An orchard sprayer carries spray modules on posts that stand on its steel wings, behind windows in the hood. Design the post.

Heights are from the wing's top face, depths inward from the hood's outer face.
- The hood's wall, 1.5 mm thick, rises to a crease at 145, then slopes inward at 40 degrees to the horizontal.
- The window is 86 wide. It runs from height 36 to the crease, and 38 further up the slope.
- The module's bracket seats at depth 15, with one M8 bolt at height 71, screwed in from outside.
- Load per post: 370 N down and 130 N outward at the bolt, from a 50 kg module on four posts over bumps.
- The post must back the whole window, so that twigs don't get in.
- Stay 10 mm clear of the hood, which is lifted off for service.
- Rain and spray drift. 800 a year.

The post has to be a bolting face and a screen at once, so I make it one folded plate: S235, 3.4 mm thick, laser-cut with a single bend, and welded to the wing along its foot.

It is 110 wide, which covers the 86 mm window with 12 to spare on each side. The upright face stands 15 mm inside the hood's outer face. At a height of 138 it folds back parallel to the slope, and runs on for 45 mm to cover the window's upper part. The gap to the hood's inner face is 13.5 mm on both flats.

The outward pull bends it at the foot: 130 N × 71 mm over a section modulus of 110 × 3.42² / 6 = 214 mm³ makes 43 MPa, well under the steel's 235.

A 9 mm hole takes the M8 bolt. Its nut is welded behind, because nobody can hold a spanner there. Against rain and spray drift the post is painted with the frame, once it is welded on.

The model, in CadQuery:

```python
"""Module post. Stands behind a window of the hood; the nut for a spray module's bracket is welded on behind the hole, and isn't drawn.
z = 0 is the wing's top face. x = 0 is the post's outer face, at depth 15, and x points outward."""

from math import cos, radians, sin, tan
import cadquery as cq

BEAM_T = 3.42
BEND_R = 4
RAIL_TOP = 580
CAP_H = 19.05
WING_Z = RAIL_TOP - CAP_H
HOOD_X = 623
CREASE_Z = 706
SLOPE = 40
POST_X, POST_BOLT_Z = 608, 632
CLEARANCE = {3: 3.4, 4: 4.5, 5: 5.5, 6: 6.6, 8: 9, 10: 11, 12: 13, 20: 21}

slope = radians(SLOPE)
half_bend = radians(45 - SLOPE / 2)
knee = CREASE_Z - (HOOD_X - POST_X) * tan(half_bend) - WING_Z
inner_knee = knee - BEAM_T * tan(half_bend)
tip_x, tip_z = -45 * cos(slope), knee + 45 * sin(slope)

post = (
    cq.Workplane("XZ", origin=(0, 55, 0))
    .polyline([
        (0, 0),
        (0, knee),
        (tip_x, tip_z),
        (tip_x - BEAM_T * sin(slope), tip_z - BEAM_T * cos(slope)),
        (-BEAM_T, inner_knee),
        (-BEAM_T, 0),
    ])
    .close()
    .extrude(110)
    .edges(cq.selectors.NearestToPointSelector((0, 0, knee)))
    .fillet(BEND_R + BEAM_T)
    .edges(cq.selectors.NearestToPointSelector((-BEAM_T, 0, inner_knee)))
    .fillet(BEND_R)
    .faces(">X")
    .workplane(origin=(0, 0, POST_BOLT_Z - WING_Z))
    .hole(CLEARANCE[8])
)

result = post
```
